Along each long side of a lifting cart's deck runs a visible edge, 40 a year, that carries the tread plates beyond the deck's side beam. The beam's outer face lies 90 mm inside the deck's edge, and the part is welded to it and to the corner pieces at both ends. The straight side is 1560 mm long, and at each end the edge turns by 45 degrees into a corner piece of the same section. The 5 mm tread plates lie flush on beam and rim, with seams 255 mm either side of the middle, and are held by M6 countersunk screws 60 mm in from the edge. Scanners look out underneath, so nothing may hang more than 30 mm below the plates. A pallet's corner may put 7.4 kN on 200 mm of the outer edge.

Flat bar of 90 x 25 mm fills the space from beam to edge with a single sawn piece. It is solid, so the screws get real threads, and its 25 mm stay inside the 30 mm that the scanners allow.

As a ledge, the bar sees 7.4 kN x 90 mm = 666 N m at the beam. Over 200 mm of length its section modulus is 20,800 mm³, so the stress is 32 MPa and S235 is plenty.

Both ends are mitred at 22.5 degrees, half of the turn, so that bars of equal width meet edge to edge. That makes the inner side 1485 mm long.

Six M6 threads stand 225, 285 and 720 mm either side of the middle: a pair straddles each seam, and one holds each outer end. They are 14 mm deep and blind, so the visible underside stays closed.

The model, in FreeCAD:

```python
"""Side rim."""

import math
import FreeCAD as App
import Part
from FreeCAD import Vector

HALF_L = 900
CORNER = 120
RIM_W = 90
RIM_T = 25
SCREW_INSET = 60
RIM_SCREWS = (225, 285, 720)
PITCH = {3: 0.5, 4: 0.7, 5: 0.8, 6: 1, 8: 1.25, 10: 1.5, 12: 1.75, 16: 2, 20: 2.5, 24: 3}
DOWN = Vector(0, 0, -1)
SIDES = (-1, 1)


def holes(shape, d, depth, spots, z):
    for x, y in spots:
        shape = shape.cut(Part.makeCylinder(d / 2, depth, Vector(x, y, z), DOWN))
    return shape


def drilled(shape, d, depth, spots, z):
    """Blind holes that end in the drill's point."""
    shape = holes(shape, d, depth, spots, z)
    for x, y in spots:
        shape = shape.cut(Part.makeCone(d / 2, 0, 0.3 * d, Vector(x, y, z - depth), DOWN))
    return shape


def core(size):
    """The tap drill."""
    return round(size - PITCH[size], 1)


def tapped(shape, size, depth, spots, z):
    """Blind threads, drilled three pitches deeper."""
    shape = holes(shape, size, depth, spots, z)
    return drilled(shape, core(size), depth + 3 * PITCH[size], spots, z)


SIDE_RIM = HALF_L - CORNER
MITRE = 22.5
half = SIDE_RIM
screws = [side * x for side in SIDES for x in RIM_SCREWS]

short = half - RIM_W * math.tan(math.radians(MITRE))
outline = Part.makePolygon([
    Vector(-half, 0, 0),
    Vector(half, 0, 0),
    Vector(short, RIM_W, 0),
    Vector(-short, RIM_W, 0),
    Vector(-half, 0, 0),
])
part = Part.Face(outline).extrude(Vector(0, 0, RIM_T))
part = tapped(part, 6, 14, [(x, SCREW_INSET) for x in screws], RIM_T)

result = part
Part.show(result)
```
